- 300 a year, for a vacuum robot drive with two stacked motors. This piece joins their housings and carries the inner shaft's bearing and both encoder heads.
- Levels count from the lower motor housing's end face, which is 155.93 mm across with six M4 threads on 147 mm.
- Lower can: 95.9 mm head ring, 0 to 6. Upper can: 103.9 mm foot ring, 28 to 34.
- Upper stator, 127.96 mm across with six M2.5 screws on 123 mm, and upper housing, 155.9 mm with six M4 screws on 144 mm, both seat at 40.
- Bearing: 41 x 8 mm, from 14.2 to 22.2, 46 N radial.
- Encoder scales face each other at 5 and 29. Heads are 80 mm across and 6 thick, have three M2.5 screws each on 72 mm, and read across 1 mm.
- An M10 x 0.75 feedthrough enters from the side at -5°, level 22. A 35 mm cap with an O-ring closes its pocket against room air, on two M2.5 screws 29.5 mm apart. Cables 3.2 mm thick rise at radius 62, at -5° and 15°.
- Chamber vacuum inside the cans, fore-vacuum round the stators, room air outside.
- Stator: 8 W, 6 N m peak.
- Must pass a 184 mm hole.

The encoders fix the web that carries the bearing. Its faces lie at 5 + 1 + 6 = 12 and 29 - 1 - 6 = 22, so it is 10 mm thick. The bearing stands 0.2 mm proud of it, so that a clamp ring presses on the bearing and not on the web.

Both motor housings enter 156 mm lips, 4 mm deep below and 19.5 mm above. An outside of 165 mm leaves these lips 4.5 mm thick at the root and passes the 184 mm hole. Its 4 mm chamfers thin them to 0.5 mm at the rim, the lower one over its whole depth: that lip only centres its housing, and the M4 screws hold the joint. Each joint has an O-ring groove in its face.

Stator and upper housing share one turned seat. Vacuum carries no heat from the windings, so their 8 W need a way out through metal, and this aluminium ledge is part of it.

The cables get two 4 mm ducts, with 8 mm of metal between the one at 15° and the upper can's seat. The one at -5° crosses the side pocket, whose floor leaves only 54.5 - 52 = 2.5 mm to that seat; one bar stresses this wall to about 1 MPa, so it holds. Holes through the web join the two rotor spaces, so the chamber's pump reaches both.

I turn it from a 6061-T6 slug in two chuckings, then mill both ends and the side pocket. It stays bare.

CAD program (CadQuery, mm):

```python
"""Middle housing. Its lips centre both motor housings; it carries the upper stator, and on its web the inner shaft's bearing and both encoder heads.
z = 0 on the lower motor housing's end face. The constants in _Z count from 73 below it, but STACK_Z from the floor of a stator's room."""

import math
import cadquery as cq


class Screws:
    def __init__(self, d, places, thread_depth=0):
        self.d, self.places, self.thread_depth = d, places, thread_depth


FINE_EDGE = 0.3
LEAD_IN = 1  # chamfer that an O-ring passes
PITCH = {2: 0.4, 2.5: 0.45, 3: 0.5, 4: 0.7, 5: 0.8}
CLEARANCE = {2: 2.4, 2.5: 2.9, 3: 3.4, 4: 4.5, 5: 5.5}
COUNTERBORE = {2.5: 5, 3: 6, 4: 7.5, 5: 9.5}
GLAND = {1: (1.4, 0.75), 1.5: (2, 1.15), 2: (2.7, 1.5), 5: (6.5, 3.8)}  # width and depth by O-ring cord: squeezed 23 to 25%
FLANGE_T = 17
BOSS_H = 7
CAN_BOSS_H = 9
HOUSING_D, TOP_Z = 156, 164
BAND_D, BAND_Z, BAND_H, BAND_CHAMFER = 165, 69, 63.5, 4
BAND_SEAL_BORE, BAND_SEAL_CORD = 131, 2
ROOM_H = 40  # height of each stator's room
TIE_CIRCLE = 144
TIE_ANGLE = 25
LOWER_TIE_CIRCLE, LOWER_TIE_ANGLE, LOWER_TIE_GRIP = 147, 40, 35.5  # screws down through this housing into the lower one
COVER_T = 17
CAVITY_D = 92  # round the encoders
WEB_Z, WEB_T, WEB_RECESS = 85, 10, 0.5  # middle bearing carrier
WEB_VENT_CIRCLE, WEB_VENT_COUNT, WEB_VENT_D = 85, 6, 6
FOOT_Z = FLANGE_T + BOSS_H
REACH_Z = FOOT_Z + CAN_BOSS_H
MIDDLE_Z = REACH_Z + ROOM_H
COVER_Z = TOP_Z - COVER_T
TURN_Z = COVER_Z - ROOM_H
CAP_ANGLE, CAP_Z, CAP_SEAT_R = -5, 95, 80.5
CAP_T = 5.5
CAP_CIRCLE = 29.5
CAP_FACE_D = 36
CAP_POCKET_D = 18
CAP_POCKET_H = 26
HEADER_THREAD = 10
HEADER_PITCH = 0.75
HEADER_L = 7
LEAD_WAY_R, LEAD_WAY_D = 40.5, 10  # the lower encoder's plug passes the web here
STACK_Z = 6
STATOR_SEAT_D = 118.5
STATOR_CIRCLE = 123
CAN_D = 96
CAN_FLOAT = 0.2
CAN_RING_H = 6
CAN_FOOT_D = 104
STATOR_BOARD_ANGLES = (CAP_ANGLE - 60, CAP_ANGLE)  # the tooth at which phase U begins: reach (lower) motor, turn (upper) motor
PAD_RELIEF_W, PAD_RELIEF_DEPTH = 11, 3.5  # a pocket over the row of lead pads on the lower stator's board, for the leads' bends and their tie's head
PAD_RELIEF_R, PAD_RELIEF_FROM, PAD_RELIEF_ARC = 55.5, 26, 25
DUCT_R, DUCT_D, DUCT_MOUTH_D = 62, 4, 5.4
DUCT_ANGLES = ENCODER_DUCT, MOTOR_DUCT = CAP_ANGLE, CAP_ANGLE + 20
LEAD_CLAMP_ANGLES = (35, 90)
LEAD_SCREW_R = 42.25
MIDDLE_BEARING_D, MIDDLE_BEARING_W, MIDDLE_LAND = 41, 8, 37.5
CLAMP_CIRCLE = 48
CLAMP_GAP = 0.2  # the middle bearing stands proud of the web by more than the tolerances of its width and its seat
HEAD_D = 80
HEAD_CIRCLE = 72
WEB_TOP_Z = WEB_Z + WEB_T
TURN_STACK_Z = TURN_Z + STACK_Z
CLAMP_Z = WEB_TOP_Z + CLAMP_GAP
MIDDLE_BEARING_Z = CLAMP_Z - MIDDLE_BEARING_W


def polar(r, angle):
    return r * math.cos(math.radians(angle)), r * math.sin(math.radians(angle))


def circle(d, count, first=0):
    return [polar(d / 2, first + 360 * k / count) for k in range(count)]


CENTRE = [(0, 0)]
SIDE_CAP_SCREWS = Screws(2.5, circle(CAP_CIRCLE, count=2), thread_depth=5.5)
TIE_SCREWS = Screws(4, circle(TIE_CIRCLE, count=6, first=TIE_ANGLE), thread_depth=9.5)
LOWER_TIE_SCREWS = Screws(4, circle(LOWER_TIE_CIRCLE, count=6, first=LOWER_TIE_ANGLE), thread_depth=11)
STATOR_SCREWS = Screws(2.5, circle(STATOR_CIRCLE, count=6, first=CAP_ANGLE + 40), thread_depth=9)
HEAD_SCREWS = Screws(2.5, circle(HEAD_CIRCLE, count=3, first=CAP_ANGLE + 30))  # the other head covers their holes
CLAMP_SCREWS = Screws(2.5, circle(CLAMP_CIRCLE, count=4, first=45))
LEAD_CLAMP_SCREWS = Screws(2, [polar(LEAD_SCREW_R, angle) for angle in LEAD_CLAMP_ANGLES], thread_depth=6)  # their holes go through
LEAD_WAY = polar(LEAD_WAY_R, CAP_ANGLE)
WEB_VENTS = circle(WEB_VENT_CIRCLE, WEB_VENT_COUNT, CAP_ANGLE)[1:]  # the lead way stands in the first one's place
DUCTS = [polar(DUCT_R, angle) for angle in DUCT_ANGLES]
CAP = cq.Plane(
    origin=(*polar(CAP_SEAT_R, CAP_ANGLE), CAP_Z - MIDDLE_Z), xDir=(0, 0, -1), normal=(*polar(1, CAP_ANGLE), 0))


def level(z):
    """A face that looks up."""
    return cq.Plane(origin=(0, 0, z), xDir=(1, 0, 0), normal=(0, 0, 1))


def underside(z):
    """A face that looks down."""
    return cq.Plane(origin=(0, 0, z), xDir=(1, 0, 0), normal=(0, 0, -1))


def half_section(*corners):
    """The half section of a turned piece from its corners (diameter, z) or (diameter, z, chamfer)."""
    spots = [cq.Vector(c[0] / 2, c[1]) for c in corners]
    points = []
    for k, (corner, spot) in enumerate(zip(corners, spots)):
        neighbours = spots[k - 1], spots[(k + 1) % len(spots)]
        points += [spot + (n - spot).normalized() * corner[2] for n in neighbours] if len(corner) == 3 else [spot]
    return cq.Workplane("XZ").polyline(points).close()


def drilled(body, face, points, d, depth):
    return body.copyWorkplane(cq.Workplane(face)).pushPoints(points).hole(d, depth)


def tapped(body, face, screws):
    """Blind threads, with the tap drill three pitches deeper."""
    body = drilled(body, face, screws.places, screws.d, screws.thread_depth)
    return drilled(body, face, screws.places, screws.d - PITCH[screws.d], screws.thread_depth + 3 * PITCH[screws.d])


def tapped_through(body, face, screws, depth):
    return drilled(body, face, screws.places, screws.d, depth)


def cleared(body, face, screws, depth):
    return drilled(body, face, screws.places, CLEARANCE[screws.d], depth)


def counterbored(body, face, screws, depth, head_depth):
    body = cleared(body, face, screws, depth)
    return drilled(body, face, screws.places, COUNTERBORE[screws.d], head_depth)


def face_groove(body, face, bore, cord):
    width, depth = GLAND[cord]
    return body.cut(cq.Workplane(face).circle(bore / 2 + width).circle(bore / 2).extrude(-depth))


def pad_relief(motor):
    """Over the leads' pads of the reach motor (1) or the turn motor (2)."""
    start = STATOR_BOARD_ANGLES[motor - 1] + PAD_RELIEF_FROM
    middle, end = start + PAD_RELIEF_ARC / 2, start + PAD_RELIEF_ARC
    inner, outer = PAD_RELIEF_R - PAD_RELIEF_W / 2, PAD_RELIEF_R + PAD_RELIEF_W / 2
    return (
        cq.Workplane("XY")
        .moveTo(*polar(outer, start))
        .threePointArc(polar(outer, middle), polar(outer, end))
        .tangentArcPoint(polar(inner, end), relative=False)
        .threePointArc(polar(inner, middle), polar(inner, start))
        .tangentArcPoint(polar(outer, start), relative=False)
        .close()
    )


low, high, seat, floor = BAND_Z - MIDDLE_Z, BAND_Z + BAND_H - MIDDLE_Z, TURN_STACK_Z - MIDDLE_Z, TURN_Z - MIDDLE_Z
web, web_top, can_stop = WEB_Z - MIDDLE_Z, WEB_TOP_Z - MIDDLE_Z, CAN_RING_H + CAN_FLOAT
bearing_d, bearing_stop = MIDDLE_BEARING_D, MIDDLE_BEARING_Z - MIDDLE_Z
housing = half_section(
    (CAN_D, 0, LEAD_IN), (HOUSING_D, 0), (HOUSING_D, low), (BAND_D, low, BAND_CHAMFER), (BAND_D, high, BAND_CHAMFER),
    (HOUSING_D, high), (HOUSING_D, seat), (STATOR_SEAT_D, seat, FINE_EDGE), (STATOR_SEAT_D, floor),
    (CAN_FOOT_D, floor, LEAD_IN), (CAN_FOOT_D, floor - CAN_RING_H), (CAVITY_D, floor - CAN_RING_H),
    (CAVITY_D, web_top + WEB_RECESS), (HEAD_D, web_top + WEB_RECESS), (HEAD_D, web_top),
    (bearing_d, web_top, FINE_EDGE), (bearing_d, bearing_stop), (MIDDLE_LAND, bearing_stop), (MIDDLE_LAND, web),
    (HEAD_D, web), (HEAD_D, web - WEB_RECESS), (CAVITY_D, web - WEB_RECESS), (CAVITY_D, can_stop), (CAN_D, can_stop),
).revolve(360, (0, 0, 0), (0, 1, 0))
for face in (underside(0), level(seat)):
    housing = face_groove(housing, face, BAND_SEAL_BORE, BAND_SEAL_CORD)
housing = tapped(housing, level(seat), TIE_SCREWS)
housing = tapped(housing, level(seat), STATOR_SCREWS)
housing = counterbored(housing, level(seat), LOWER_TIE_SCREWS, seat, seat - LOWER_TIE_GRIP)
housing = drilled(housing, level(seat), DUCTS, DUCT_D, seat)
housing = housing.cut(cq.Solid.makeCone(
    DUCT_MOUTH_D / 2, DUCT_D / 2, (DUCT_MOUTH_D - DUCT_D) / 2, cq.Vector(*polar(DUCT_R, MOTOR_DUCT))))
housing = housing.cut(pad_relief(1).extrude(PAD_RELIEF_DEPTH))
housing = drilled(housing, level(web_top + WEB_RECESS), WEB_VENTS, WEB_VENT_D, WEB_T + 2 * WEB_RECESS)
housing = tapped_through(housing, level(web_top), CLAMP_SCREWS, WEB_T)
for face, rim in (
    (level(web_top), level(web_top + WEB_RECESS)),
    (underside(web), underside(web - WEB_RECESS)),
):
    housing = tapped_through(housing, face, HEAD_SCREWS, WEB_T)
    housing = tapped(housing, rim, LEAD_CLAMP_SCREWS)
    housing = drilled(housing, rim, LEAD_CLAMP_SCREWS.places, LEAD_CLAMP_SCREWS.d - PITCH[LEAD_CLAMP_SCREWS.d], WEB_T + 2 * WEB_RECESS)
housing = housing.cut(cq.Workplane(CAP).circle(CAP_FACE_D / 2).extrude(CAP_T))
housing = drilled(housing, CAP, CENTRE, CAP_POCKET_D, CAP_POCKET_H)
housing = drilled(housing, CAP, CENTRE, HEADER_THREAD, CAP_POCKET_H + HEADER_L + 2 * HEADER_PITCH)
housing = drilled(housing, CAP, CENTRE, HEADER_THREAD - HEADER_PITCH, CAP_SEAT_R - LEAD_WAY_R)
housing = tapped(housing, CAP, SIDE_CAP_SCREWS)
housing = drilled(housing, level(web_top + WEB_RECESS), [LEAD_WAY], LEAD_WAY_D, WEB_T + 2 * WEB_RECESS)

result = housing
```
